On the left of a sprayer robot this part ties the rear bumper's mounting up to the floor, and takes 250 N when somebody leans on the bumper. Measured back from the floor's rear edge, down from its underside and out from the machine's middle, the upper M6 bolt is 12 mm ahead of that edge and 110 out; the two lower M6 bolts are 15 and 37 behind it, 205 down, on a frame face 128 out. A motor's round body starts 7 mm behind the edge and reaches 133 out, the track's inner side runs 135 out and its rear end lies 13 mm ahead of the edge, and mud gets everywhere; 60 left-hand ones are needed a year.

Between frame face and track there are only 7 mm, and behind the floor's edge the motor's body fills most of that. So the part is a flat strip of 3 mm S235, which leaves 4 mm to the track. The heads of the lower bolts fill those 4 mm, but they sit 22 mm behind the track's end. It is 18 mm wide and passes just ahead of the motor with 1 mm to spare, a gap to check at assembly.

At the bottom it turns rearward to reach both bumper bolts. At the top it is cranked forward, so that a 24 mm wide head lies fully under the floor, and is folded inward for the upper bolt.

The pull is small for the strip: 250/54 = 5 MPa. The fold is the weak place, with the bolt 19.5 mm from the strip: 4.9 N·m over 36 mm³, or 135 MPa. Laser cutting and one bend make it, and zinc plating protects it.

The part in CadQuery (millimetres):

```python
"""Left strut, drawn in the machine's coordinates.

+x points to the rear, -y to the left and +z up; y = 0 is the machine's middle.
The floor's rear edge is at x = 480, its underside at z = 322.
"""

import math

import cadquery as cq

CLEAR = {6: 6.6}
FRAME_Y = 128
FRAME_TOP = 322
SHEET = 3
TONGUE = (480, 215)  # the floor's rear part: x of its rear edge, half width
REAR_BOLTS = ((495, 117), (517, 117))
STRUT_X, STRUT_HEAD, STRUT_BOLT_Y = (468, 486), (456, TONGUE[0]), 110  # the rear bumper hangs from the floor on two strips


def make_left_strut():
    """It stands between the track and the motor, and its head is cranked forward under the floor."""
    (front, back), (start, end), (last, z) = STRUT_X, STRUT_HEAD, REAR_BOLTS[-1]
    top = FRAME_TOP - 2 * SHEET
    leg = 25

    strut = (
        cq.Workplane("XZ", origin=(0, -FRAME_Y, 0))
        .polyline([
            (start, top), (start, top - 20), (front, top - 50), (front, z - 12), (last + 12, z - 12),
            (last + 12, z + 12), (back, z + 12), (back, top - 40), (end, top - 20), (end, top),
        ])
        .close()
        .pushPoints(REAR_BOLTS)
        .circle(CLEAR[6] / 2)
        .extrude(SHEET)
    )
    # rounded corners: the crank, the foot and the inner corner between foot and strip
    crank = cq.selectors.BoxSelector(
        (start - 1, -FRAME_Y - SHEET - 1, top - 51), (back + 1, -FRAME_Y + 1, top - 19)
    )
    strut = strut.edges("|Y").edges(crank).fillet(10)
    strut = strut.edges("|Y and (<Z or >X)").fillet(4)
    inner_corner = cq.selectors.NearestToPointSelector((back, -FRAME_Y - SHEET / 2, z + 12))
    strut = strut.edges("|Y").edges(inner_corner).fillet(6)

    # a bend of inner radius SHEET on the plate's top edge, and the flat leg after it
    hinge = -FRAME_Y + SHEET
    inner, outer = SHEET * math.sqrt(0.5), 2 * SHEET * math.sqrt(0.5)
    head = (
        cq.Workplane("YZ", origin=(start, 0, 0))
        .moveTo(hinge - 2 * SHEET, top)
        .threePointArc((hinge - outer, top + outer), (hinge, FRAME_TOP))
        .lineTo(hinge + leg, FRAME_TOP)
        .lineTo(hinge + leg, FRAME_TOP - SHEET)
        .lineTo(hinge, FRAME_TOP - SHEET)
        .threePointArc((hinge - inner, top + inner), (hinge - SHEET, top))
        .close()
        .extrude(end - start)
        .edges("|Z and >Y")
        .fillet(3)
        .faces(">Z")
        .workplane(origin=((start + end) / 2, -STRUT_BOLT_Y, FRAME_TOP))
        .hole(CLEAR[6])
    )
    return strut.union(head)


result = make_left_strut()
```
